The yoke holds a 0.7 kg camera ball over a turning spindle and lets it tilt. Datum is where the level tilt axis crosses the upright pan axis. The spindle's 40 mm flange lies 143 mm below, with four M4 threads on a 30 mm circle and a slip ring's leads rising through its middle. The ball is 150 mm across, with flats 58 mm to each side; its bearings, 8 x 16 x 5 mm left and 15 x 24 x 5 mm right, end 65 mm out. On the left, 111 mm below the axis, a 28 mm stepper with four holes on a 23 mm square drives a belt that needs tensioning. A 5 mm pin on the left, 40 mm above the axis, stops the ball against 5 N. A fixed cup, 139 mm wide at its floor and 176 mm inside its rim, 74 mm below the axis, surrounds the lower part. A sensor in it finds a 6 x 3 mm magnet in the yoke's underside, 48 mm ahead of the pan axis. A cover on each side, over the belt on the left and the ball's leads on the right, rests 69 mm out and is held by two 2.9 mm tapping screws, 29 mm below the tilt axis and 33 mm to front and rear. Expect rain, warm motors and full sun. Ten a year.

Cheeks, ring, legs and foot form one hollow shape, so it is printed. ASA is chosen because it stays stiff beside a warm motor and in the sun, where PETG softens sooner.

The foot is a disc 128 mm wide and 10 mm thick, screwed to the spindle. A collar 5 mm high round its 12 mm lead hole keeps drips off what lies below. Two 4 mm legs joined by a rear wall carry the ring; the front stays open for fitting the motor. Its holes are slots 2.4 mm longer than wide, to tension the belt.

The cheeks are 6 mm thick and stand 1 mm off the ball's flats. Each bearing seat is 5 mm deep and leaves a 1 mm lip as a stop. Printing isn't exact enough for a press fit, so the seats are milled to 15.94 and 23.94 mm, and the pin's hole is reamed to 4.97 mm. ASA grows more than steel: some 30 K above room temperature the larger bearing's 0.06 mm of grip is gone, but the lips still keep the ball in place between the cheeks.

CAD program (FreeCAD, mm):

```python
"""Yoke. The brief's datum lies at (0, 0, 1625); left is +x, the front is toward -y and z points up."""

import math
import FreeCAD as App
import Part
from FreeCAD import Vector

UP = Vector(0, 0, 1)
LEFT = Vector(1, 0, 0)
RIGHT = Vector(-1, 0, 0)
SIDES = (1, -1)
CLEAR = {2.2: 2.6, 2.5: 2.9, 3: 3.4, 4: 4.5, 5: 5.5, 6: 6.6, 8: 9, 10: 11}
PILOT = {2.2: 1.8, 2.9: 2.3, 4.2: 3.4}
BEARINGS = {"6205": (25, 52, 15), "6000": (10, 26, 8), "6804": (20, 32, 7), "6802": (15, 24, 5), "688": (8, 16, 5)}
TILT_BELT = (2, 150, 16, 60, 6, 0.25, 0.75)
SPINDLE_Z = (1420, 1475, 1482)
YOKE_FOOT = 10
TILT_SEATS = [BEARINGS[number][1] - 0.06 for number in ("688", "6802")]
TILT_Z = 1625
BALL_D = 150
YOKE_D = 164
YOKE_LOW = 1552
YOKE_DECK = 1571
CHEEK_R = 55.5
CHEEK_X = (59, 65)
LEG_X = (54, 58)
TILT_PIN_SEAT = 4.97
TILT_PIN_R = 40


def pitch_radii(belt):
    return [teeth * belt[0] / (2 * math.pi) for teeth in belt[2:4]]


def centres(belt):
    """The distance between the pulleys at which the belt is taut."""
    small, large = pitch_radii(belt)
    length = belt[0] * belt[1]
    span = length / 2
    for _ in range(20):
        slant = math.asin((large - small) / span)
        span = (length - math.pi * (large + small) - 2 * slant * (large - small)) / (2 * math.cos(slant))
    return span


TILT_MOTOR_Z = TILT_Z - centres(TILT_BELT)
TILT_ENDS = [(Vector(0, 0, TILT_Z), way) for way in (LEFT, RIGHT)]
NEMA11 = [(y, z) for y in (-11.5, 11.5) for z in (-11.5, 11.5)]
YOKE_SCREWS = [Vector(15 * math.cos(math.radians(a)), 15 * math.sin(math.radians(a)), SPINDLE_Z[2] + YOKE_FOOT)
               for a in (45, 135, 225, 315)]
ARM_SCREWS = [(Vector(way.x * 71, side * 33, 1596), way) for way in (LEFT, RIGHT) for side in SIDES]
TILT_PIN = Vector(CHEEK_X[1], 0, TILT_Z + TILT_PIN_R)
PAN_MAGNET = Vector(0, -48, SPINDLE_Z[2])


def block(x0, x1, y0, y1, z0, z1):
    return Part.makeBox(x1 - x0, y1 - y0, z1 - z0, Vector(x0, y0, z0))


def rod(diameter, z0, z1, at=Vector(0, 0, 0), way=UP):
    """A cylinder from z0 to z1, measured from a point along way."""
    return Part.makeCylinder(diameter / 2, z1 - z0, at + way * z0, way)


def contour(points):
    """A face in the YZ plane inside these corners; a corner with a third item is the middle of an arc."""
    edges = []
    for a, b, c in zip(points, points[1:] + points[:1], points[2:] + points[:2]):
        start, middle, end = [Vector(0, p[0], p[1]) for p in (a, b, c)]
        if len(b) == 3:
            edges.append(Part.Arc(start, middle, end).toShape())
        elif len(a) == 2:
            edges.append(Part.LineSegment(start, middle).toShape())
    return Part.Face(Part.Wire(edges))


def slot(d, x0, x1, y, z):
    """An upright slot through a leg, 2.4 longer than it is wide."""
    r, h = d / 2, 1.2
    face = contour([(y - r, z - h), (y - r, z + h), (y, z + h + r, "arc"),
                    (y + r, z + h), (y + r, z - h), (y, z - h - r, "arc")])
    face.translate(Vector(x0, 0, 0))
    return face.extrude(Vector(x1 - x0, 0, 0))


def symmetric(half):
    return half + [(-x, y) for x, y in reversed(half)]


def yoke_body(inset):
    r = YOKE_D / 2 - inset
    profile = contour([(0, YOKE_LOW), (r + 5, YOKE_LOW), (r + 1.3, YOKE_LOW + 14, "arc"), (r, YOKE_LOW + 30), (r, TILT_Z),
                       (r * math.sqrt(0.5), TILT_Z + r * math.sqrt(0.5), "arc"), (0, TILT_Z + r)])
    return profile.revolve(Vector(0, 0, 0), UP, 360)


base = SPINDLE_Z[2]
fork = Part.makeSphere(BALL_D / 2 + 1, Vector(0, 0, TILT_Z))
fork = fork.fuse(block(-100, 100, -100, 100, YOKE_DECK, TILT_Z + 100))
fork = fork.common(block(-CHEEK_X[0], CHEEK_X[0], -110, 110, base, TILT_Z + 110))

part = yoke_body(0).common(block(-CHEEK_X[1], CHEEK_X[1], -100, 100, base, TILT_Z + 100))
part = part.cut(rod(56, YOKE_LOW, YOKE_DECK + 1))
part = part.cut(fork)
rim = contour([(-CHEEK_R, YOKE_DECK), (-CHEEK_R, TILT_Z), (0, TILT_Z + CHEEK_R, "arc"), (CHEEK_R, TILT_Z), (CHEEK_R, YOKE_DECK),
               (90, YOKE_DECK), (90, TILT_Z + 90), (-90, TILT_Z + 90), (-90, YOKE_DECK)])
rim.translate(Vector(-70, 0, 0))
part = part.cut(rim.extrude(Vector(140, 0, 0)))  # blunts the cheeks' edges

foot = rod(128, base, base + YOKE_FOOT)
leg = [(22, 60), (LEG_X[1], 24), (LEG_X[1], -24), (LEG_X[0], -24), (LEG_X[0], 22), (20, 56)]
corners = [Vector(x, y, base) for x, y in symmetric(leg)]
legs = Part.Face(Part.makePolygon(corners + corners[:1])).extrude(Vector(0, 0, YOKE_LOW + 1 - base))  # two legs joined by a rear wall
collar = rod(17, base, base + YOKE_FOOT + 5)  # keeps water off the slip ring
bosses = [rod(8, -7, -2, at, way) for at, way in ARM_SCREWS]
part = part.multiFuse([foot, legs, collar] + bosses).removeSplitter()

holes = [rod(12, base, base + YOKE_FOOT + 5)]
holes += [rod(CLEAR[4], -YOKE_FOOT, 0, at) for at in YOKE_SCREWS]
holes.append(rod(6.2, 0, 3, PAN_MAGNET))
for seat, (at, way) in zip(TILT_SEATS, TILT_ENDS):
    holes.append(rod(round(seat) - 2.5, CHEEK_X[0], CHEEK_X[1], at, way))
    holes.append(rod(seat, CHEEK_X[1] - BEARINGS["688"][2], CHEEK_X[1], at, way))
holes.append(rod(TILT_PIN_SEAT, CHEEK_X[0] - CHEEK_X[1], 0, TILT_PIN, LEFT))
# slots to tighten the belt; the large one in the right leg passes the ball's leads
holes.append(slot(22.6, LEG_X[0], LEG_X[0] + 5, 0, TILT_MOTOR_Z))
holes.append(slot(22.6, -LEG_X[0] - 5, -LEG_X[0], 0, TILT_MOTOR_Z))
holes += [slot(CLEAR[2.5], LEG_X[0], LEG_X[0] + 5, y, TILT_MOTOR_Z + z) for y, z in NEMA11]
holes += [rod(PILOT[2.9], -10.5, 0, at, way) for at, way in ARM_SCREWS]
for hole in holes:
    part = part.cut(hole)

result = part.removeSplitter()
Part.show(result)
```
